Behind the touchscreen console of a driverless forklift we need a carrier that takes the screen's load to the post. Datum: the middle of the console, x across, v up.

Two steel brackets on the post offer M6 threads at x = ±55, v = -110 and 60. The screen has four M5 threads at x = ±118, v = -55 and 105, and is screwed on from behind. It clamps the plastic shell against the carrier's front. The shell's open rim measures 376 × 360 mm with 32 mm corners, plus side bulges 388 × 210 mm with 12 mm corners, centred at v = 35. Cables come through from the post at v = -100 and need a 50 mm opening.

Users may push with 200 N over one side's pair of screen screws. Indoor use; 300 a year.

A flat plate closes the shell and carries the screen at once, so the plastic doesn't have to carry the screen. I cut it by laser from S235 sheet, with no bends. Its outline is the shell's own rim, bulges included, so the rim bears on it all round and no edge stands out to catch a sleeve.

The thickness comes from the push. The screen's screws are 63 mm outboard of the bracket's, so 200 N bends the plate with 12.6 N m. Across 360 mm, less two screw holes, 3 mm sheet has a modulus of about 520 mm³, and the stress is 24 MPa.

There are four 6.6 mm holes for the brackets, four 5.5 mm holes for the screen and the 50 mm cable opening, which takes a rubber grommet. Black powder coat matches the shell.

The part in OpenSCAD (millimetres):

```openscad
// Console back.

$fn = 96;

SIDES = [-1, 1];
CLEAR = [[3, 3.4], [4, 4.5], [5, 5.5], [6, 6.6], [8, 9], [10, 11], [12, 13.5], [16, 17.5], [20, 22]];  // ISO 273
CONSOLE = [376, 360];
CONSOLE_R = 32;
CONSOLE_T = 3;
SCREEN_V = 25;
SCREEN_SCREWS = [236, 160];
SIDE_PAD = [CONSOLE[0] + 12, 210];
SIDE_PAD_V = 35;
SIDE_PAD_R = 12;
WEDGE_X = 55;
WEDGE_SCREW_VS = [-110, 60];
CONSOLE_DUCT = [-100, 50];

// The corners of a rectangle about (u, v).
function grid(w, h, u = 0, v = 0) =
    [for (a = SIDES, b = SIDES) [u + a * w / 2, v + b * h / 2]];

module rectangle(size, r) {
    offset(r) square([size[0] - 2 * r, size[1] - 2 * r], center = true);
}

module drill(spots, d) {
    for (p = spots) translate(p) circle(d = d);
}

module back() {
    translate([0, 0, -CONSOLE_T])
    linear_extrude(CONSOLE_T)
    difference() {
        union() {
            rectangle(CONSOLE, CONSOLE_R);
            translate([0, SIDE_PAD_V]) rectangle(SIDE_PAD, SIDE_PAD_R);
        }
        drill([for (s = SIDES, v = WEDGE_SCREW_VS) [s * WEDGE_X, v]], lookup(6, CLEAR));
        drill(grid(SCREEN_SCREWS[0], SCREEN_SCREWS[1], 0, SCREEN_V), lookup(5, CLEAR));
        drill([[0, CONSOLE_DUCT[0]]], CONSOLE_DUCT[1]);
    }
}

back();
```
